On a turbo pump's spindle, a nut draws the aluminium rotor up a taper of 1:10. A spacer between the upper bearing and the rotor decides how far.

- Shaft here: 15.01 across, ground.
- Bearing's inner ring: 20.4 outside. The outer ring begins at 20.5 and must not be touched.
- Distance from inner ring to rotor: 6.00; this gives the taper its grip of 0.05.
- The rotor reaches 61 above the spacer and runs at 51,000 rpm, so it must sit square.
- The spacer comes off by hand when bearings are changed.
- Vacuum, up to 80 °C. 30 a year.

Length and squareness matter here, more than strength. The sleeve is turned and reamed from 17-4PH bar that is sold aged, so no heat treatment can warp it, and its ends are then ground parallel to 6 long.

On a 1:10 taper an error of 0.01 in length changes the grip by only 0.001. Squareness is more critical: 0.01 across the end faces would tilt the rotor enough to throw its top out by 0.03.

The bore is 15.04, so it slides over the shaft with 0.03 of play. The outside is 20, which uses nearly all of the inner ring's face and stays clear of the outer one. That leaves 137 mm², so each kilonewton from the nut adds about 7 MPa, which hard steel bears without settling.

The part in build123d (millimetres):

```python
"""Rotor sleeve. The rotor's shoulder; its length sets how far the hub is drawn up the taper."""

from build123d import *

STAND = (Align.CENTER, Align.CENTER, Align.MIN)
STAGE = 11
ROW_GAP = 1
STAGES = 5
STACK_TOP = -35
ROTOR_TOP = STACK_TOP - ROW_GAP
DRUM_TOP = ROTOR_TOP - STAGES * STAGE
DRUM_WEB = 6
ROTOR_SLEEVE = (15.04, 20)
TAPER_Z = DRUM_TOP - DRUM_WEB
BALL_B = 9
BEARING_ZS = (-112, -184)


def rod(d, low, high, mode=Mode.ADD):
    with Locations((0, 0, low)):
        Cylinder(d / 2, high - low, align=STAND, mode=mode)


def make_ring(inside, outside, height):
    with BuildPart() as ring:
        rod(outside, 0, height)
        Hole(inside / 2)
    return ring.part


result = make_ring(*ROTOR_SLEEVE, TAPER_Z - BEARING_ZS[0] - BALL_B)
```
